- Sets how hard a sensor's clamp squeezes an air cylinder.
- Datum: the cylinder's axis. Tie rods of 6 mm stand on a 42 mm square round it, so their outer faces are 24 mm to each side.
- A steel bracket rests directly on the rods on one side. On the other, a steel strap presses a 3 mm rubber pad on the rods. The pad grips best when squeezed by 15 to 25%.
- Two M4 screws join strap and bracket, 29 mm off the axis, beside the rods. One spacer goes on each screw, between strap and bracket.
- Screw tension: about 2 kN.
- The cylinder shakes in use, indoors.
- Four a year.

If the screws only pressed on rubber, they would loosen as it settles. A rigid tube lets them tighten on steel, and its length fixes the squeeze.

From bracket to strap there are 24 + 24 mm across the rods plus the pad. I take 0.6 mm off the pad's 3 mm, which is 20%, so the spacer is 50.4 mm long.

Tube of 8 mm outside with a 1.5 mm wall passes the M4 screw through its 5 mm bore and clears the tie rods by 1 mm. Its section is 31 mm², so 2 kN presses it to 65 MPa, well within S235.

It is sawn square from precision tube, tumbled to remove burrs and zinc-plated.

The model, in build123d:

```python
"""Clamp spacer. z is the screw's axis, 29 mm off the cylinder's, and runs from the strap to the bracket."""

from build123d import *

TIE_PITCH = 42
TIE_D = 6
TIE_FACE = (TIE_PITCH + TIE_D) / 2
CLAMP_PAD, PAD_SQUEEZE, CLAMP_SPACER = (49, 3), 0.6, (8, 1.5)  # the screws tighten on spacers, and a rubber pad grips the tie rods
STRAP_AT = TIE_FACE + CLAMP_PAD[1] - PAD_SQUEEZE
CLAMP_SPACER_L = TIE_FACE + STRAP_AT


def half_section(*points):
    """A turned piece's section through (diameter, z) points, ready to revolve about z."""
    with BuildSketch(Plane.XZ) as section:
        Polygon(*[(d / 2, z) for d, z in points], align=None)
    return section.sketch


def ring(bore, outside, height):
    with BuildPart() as part:
        revolve(half_section((bore, 0), (outside, 0), (outside, height), (bore, height)), Axis.Z)
    return part.part


def sleeve(d, wall, length):
    return ring(d - 2 * wall, d, length)


result = sleeve(*CLAMP_SPACER, CLAMP_SPACER_L)
```
